We want to heat 96 small tubes evenly on top of a 100 W plate heater. The heater's top is zero, with M2 threads 7 mm deep at 45 mm either side of its centre. The tubes hold 0.2 ml and stand 12 by 8 at 9 mm pitch, centred on the heater. Each tube's lower part is a cone of 17° included angle, 5.8 mm across where it should enter the block, and its rounded end lies about 11 mm below that.

They often come as a skirted plate, so the block must fit inside the skirt; keep within 112 x 76 mm. Good contact on the cone matters most. A robot drops the tubes in from above, and nothing may stand proud of the top. Wiped with ethanol. One per machine, 300 a year.

Heat has to spread sideways and up into the tubes, so I mill the block from solid 6061, 109 x 73 x 25 mm, and anodise it black. The outermost wells then keep 1.7 mm of wall.

Each well follows the tube's 17° cone from 5.8 mm at the mouth down to 3 mm, then drops straight to a flat floor at 12 mm. The tube's end hangs about 1 mm clear, so the cone always bears first. A 0.5 mm chamfer guides tubes in. Under the wells 13 mm of solid metal evens out the heat.

The two fixing holes land exactly between four wells. An M2 head fits there: its 4.2 mm counterbore leaves 0.9 mm to each well's chamfer. It seats the heads 10 mm down, and M2 x 20 screws engage 5 mm in the heater.

The block weighs about 0.5 kg. Raising it by 20 K takes 0.5 x 900 x 20 / 100 W = 90 s at best.

CAD program (CadQuery, mm):

```python
"""Well block."""

from math import radians, tan
import cadquery as cq

CLEAR = {2: 2.4, 2.5: 2.9, 3: 3.4, 4: 4.5, 5: 5.5}
CLOSED = 9
WELL_HOLE = 45
WELL_BLOCK_H, WELL_MOUTH, WELL_TIP, WELL_DEPTH, WELL_ANGLE, WELL_LEAD_IN, WELL_SCREW_Z = 25, 5.8, 3, 12, 17, 0.5, 15

mouth, tip, slope = WELL_MOUTH / 2, WELL_TIP / 2, tan(radians(WELL_ANGLE / 2))
rim = mouth - WELL_LEAD_IN * slope
# tube 0.2 hole: the cone bears before the tip
well = (
    cq.Workplane("XZ")
    .polyline([(0, 0), (rim + WELL_LEAD_IN, 0), (rim, -WELL_LEAD_IN), (tip, (tip - mouth) / slope), (tip, -WELL_DEPTH), (0, -WELL_DEPTH)])
    .close()
    .revolve(360, (0, 0, 0), (0, 1, 0))
    .val()
)
wells = (
    cq.Workplane("XY", origin=(0, 0, WELL_BLOCK_H))
    .rarray(CLOSED, CLOSED, 12, 8)
    .eachpoint(lambda loc: well.moved(loc), True)
)

# pitch 9; it goes inside the skirt of an SBS plate
p = (
    cq.Workplane("XY")
    .box(109, 73, WELL_BLOCK_H, centered=(True, True, False))
    .faces(">Z")
    .workplane()
    .pushPoints([(-WELL_HOLE, 0), (WELL_HOLE, 0)])
    .cboreHole(CLEAR[2], 4.2, WELL_BLOCK_H - WELL_SCREW_Z)
    .cut(wells)
)

result = p
```
